This part is the floor of a capacitor bank that hangs from a vertical end plate in a cabinet. Datum: the middle of the cell group, on the floor's upper face; x runs away from the end plate.

- Carries six flat-bottomed steel cells, 2.5 kg each, 113 x 92.4 mm with a 4 mm foot radius, centred at x = -117, 0, 117 and y = ±51.2.
- Stops the cells from sliding sideways in y.
- Holds three upright M6 threaded rods at y = 0, x = -117, 0, 117. Each pulls up with 1,000 N.
- Joins permanently to the flat steel end plate, whose face is at x = -176, and passes 31 N m to it.
- Room: up to x = 220; cabinet bolts need the space beyond y = ±112.
- Indoor cabinet air, 45 °C.
- 2,000 a year.

Six cells need a flat floor with an edge on each side, and the load leaves through one end. I fold it from a single 3 mm sheet of S235, laser-cut and bent on the brake, since 2,000 a year do not call for a press tool.

The floor is 356 mm long and 203 mm wide over two lips 38 mm high. Each lip stands 1.1 mm from the cans. The inside bend radius of 3 mm clears their feet.

The lips also make the joint deep. At the end plate the bends are cut back 3 mm, up to a height of 21 mm, so only the floor and the top 17 mm of each lip meet the plate. Their centres are 28 mm apart: 31 N m / 28 mm = 1,100 N, or 11 MPa in the two lips.

Three holes on the centreline are tapped M6; the sheet gives three threads. The lips' top corners at the far end are rounded by 1.5 mm.

The part in OpenSCAD (millimetres):

```openscad
// Tray. The origin is at the end plate's face, midway across the floor's underside;
// the brief's datum lies at x = 176, y = 0, z = 3 here.

$fn = 96;

SHEET_T = 3;
TRAY_L = 356;
TRAY_W = 203;
LIP_H = 38;
RELIEF_L = 3;
RELIEF_H = 21;
RELIEF_W = 9;
PLATE_X = -176;
PLATE_R = 1.5;
ROD_D = 6;
CELL_PITCH = 117;
COLUMNS = [-CELL_PITCH, 0, CELL_PITCH];
eps = 0.01;

// A trough's outline, open side up, with its two lower corners rounded.
module trough(width, bottom, top, radius) {
    hull() {
        for (side = [-1, 1])
            translate([side * (width / 2 - radius), bottom + radius])
                circle(radius);
        translate([-width / 2, bottom + radius])
            square([width, top - bottom - radius]);
    }
}

// A strip's section, bent with an inside radius of one thickness.
module bent_section(thickness) {
    difference() {
        trough(TRAY_W, 0, LIP_H, 2 * thickness);
        trough(TRAY_W - 2 * thickness, thickness, LIP_H + eps, thickness);
    }
}

// Rounds the lips' upper corners at the far end.
module lip_rounding() {
    translate([TRAY_L - PLATE_R, 0, LIP_H - PLATE_R])
        rotate([90, 0, 0])
            linear_extrude(TRAY_W + 2 * eps, center = true)
                difference() {
                    square(PLATE_R + eps);
                    circle(PLATE_R);
                }
}

difference() {
    rotate([90, 0, 90])
        linear_extrude(TRAY_L)
            bent_section(SHEET_T);

    // the bends stand clear of the end plate
    for (side = [-1, 1])
        translate([-RELIEF_L, side * TRAY_W / 2 - RELIEF_W, -eps])
            cube([2 * RELIEF_L, 2 * RELIEF_W, RELIEF_H + eps]);

    for (x = COLUMNS)
        translate([x - PLATE_X, 0, -eps])
            cylinder(d = ROD_D, h = SHEET_T + 2 * eps);

    lip_rounding();
}
```
